The left foot of a measuring machine's moving bridge slides along the table at up to 250 mm/s, and a bright cap on its front should make people notice it. The cap stands on the foot's instep, which rises backward at 17.35° from the toe's upper front edge. With that edge at the foot's middle as datum, the foot's side lies 112 mm to the left, a round plug's rim begins 28 mm to the right, and two M4 threads sit square to the slope, 156 mm up it, at 81.5 and 21.5 mm to the left. The slope ends after 167 mm. The cap may be bumped by hand but carries nothing else, and 60 are made a year.

The cap must be seen, sit on a slope and come off with two screws. At 60 a year a mould doesn't pay, so it is printed in PA12 powder and coloured orange. Printing also gives the sloping underside and the lugs without extra work.

It is a hollow box, open below, 113 wide and 135 long, with 2.5 mm walls and 8 mm outer edges. That fills the room between the foot's side and the plug, with 4 and 23 mm to spare. The top is level, so the cap stands 77 high at the toe and 35 at the back.

The screws sit behind the rear wall, where a key reaches them from above. Each has a lug 26 wide and 5 thick, which ends 3 mm before the slope does. A bump on the front levers on these lugs, so the rear wall is thickened to 6 mm where they join it.

CAD program (build123d, mm):

```python
"""Toe cap. The brief's datum, the toe's upper front edge at the foot's middle, lies at (0, -355, 88); x points right, y backward and z up."""

import math
from typing import NamedTuple
from build123d import *

UP = (0, 0, 1)
SIDES = (-1, 1)


def at(point, way=UP, x=None):
    """A place whose z points along way."""
    return Location(Plane(point, x_dir=x, z_dir=way))


class Screws(NamedTuple):
    """A pattern of like screws. Each place is the face under a head; grip is what the screw passes before its thread."""

    head: str
    d: int
    length: int
    grip: float
    places: list

    def on(self, *frames):
        return self._replace(places=[frame * place for frame in frames for place in self.places])

    def within(self, frame):
        return self.on(frame.inverse())


def screws(d, length, grip, way, points, head="Cap"):
    return Screws(head, d, length, grip, [at(point, way) for point in points])


CLEARANCE = {3: 3.4, 4: 4.5, 5: 5.5, 6: 6.6, 8: 9, 10: 11}
CAP_HEAD = {3: (5.5, 2.5), 4: (7, 3), 5: (8.5, 4), 6: (10, 5), 8: (13, 6), 10: (16, 8)}  # across, key
TOE = -355
HEM = 18
LEG_TOP = 1150
LEG_FRONT = [(TOE, HEM), (TOE, 88), (-195, 138), (-60, 138), (-60, LEG_TOP)]
INSTEP = math.degrees(math.atan2(LEG_FRONT[2][1] - LEG_FRONT[1][1], LEG_FRONT[2][0] - TOE))
INSTEP_AT = Pos(0, *LEG_FRONT[1]) * Rot(INSTEP, 0, 0)
TOE_CAP_X, TOE_CAP_L, TOE_CAP_TOP = (-108, 5), 135, 165
PRINT_WALL = 2.5
COVER_LUG = 5
TOE_CAP_SCREWS = screws(4, 12, COVER_LUG, UP, [(sum(TOE_CAP_X) / 2 + s * 30, 156, COVER_LUG) for s in SIDES], "Button").on(INSTEP_AT)


def block(x, y, z, mode=Mode.ADD):
    """A box between two values on each axis."""
    with Locations((min(x), min(y), min(z))):
        return Box(abs(x[1] - x[0]), abs(y[1] - y[0]), abs(z[1] - z[0]), align=Align.MIN, mode=mode)


def rod(d, z0, z1, mode=Mode.ADD):
    with Locations((0, 0, (z0 + z1) / 2)):
        Cylinder(d / 2, abs(z1 - z0), mode=mode)


def bore(d, z0, z1, *places):
    with Locations(*(places or [Pos()])):
        rod(d, z0, z1, Mode.SUBTRACT)


def centred(size):
    return (-size / 2, size / 2)


def clear(*patterns, sink=0):
    """Clearance holes, counterbored by sink."""
    for pattern in patterns:
        bore(CLEARANCE[pattern.d], -pattern.grip - 0.1, 0.1, *pattern.places)
        if sink:
            bore(CAP_HEAD[pattern.d][0] + 1, 0, sink, *pattern.places)


def stand_on_instep(pattern):
    """Cuts a foot cover to the instep's slope and gives it a lug for each screw."""
    with Locations(*pattern.places):
        block(centred(26), (-18, 8), (-COVER_LUG, 0))
    split(bisect_by=Plane(INSTEP_AT), keep=Keep.TOP)
    clear(pattern)


def hollow_cap(x, y, z, radius):
    """A box with round edges that is open below."""
    with BuildPart() as cap:
        block(x, y, z)
        fillet(cap.edges() - cap.edges().group_by(Axis.Z)[0], radius)
        offset(amount=-PRINT_WALL, openings=cap.faces().sort_by(Axis.Z)[0])
    return cap.part


with BuildPart() as cap:
    add(hollow_cap(TOE_CAP_X, (TOE, TOE + TOE_CAP_L), (LEG_FRONT[1][1] - 5, TOE_CAP_TOP), 8))
    block((TOE_CAP_X[0] + 8, TOE_CAP_X[1] - 8), (TOE + TOE_CAP_L - 6, TOE + TOE_CAP_L - 1), (LEG_FRONT[1][1], TOE_CAP_TOP - 5))  # backs the lugs
    stand_on_instep(TOE_CAP_SCREWS)

result = cap.part
```
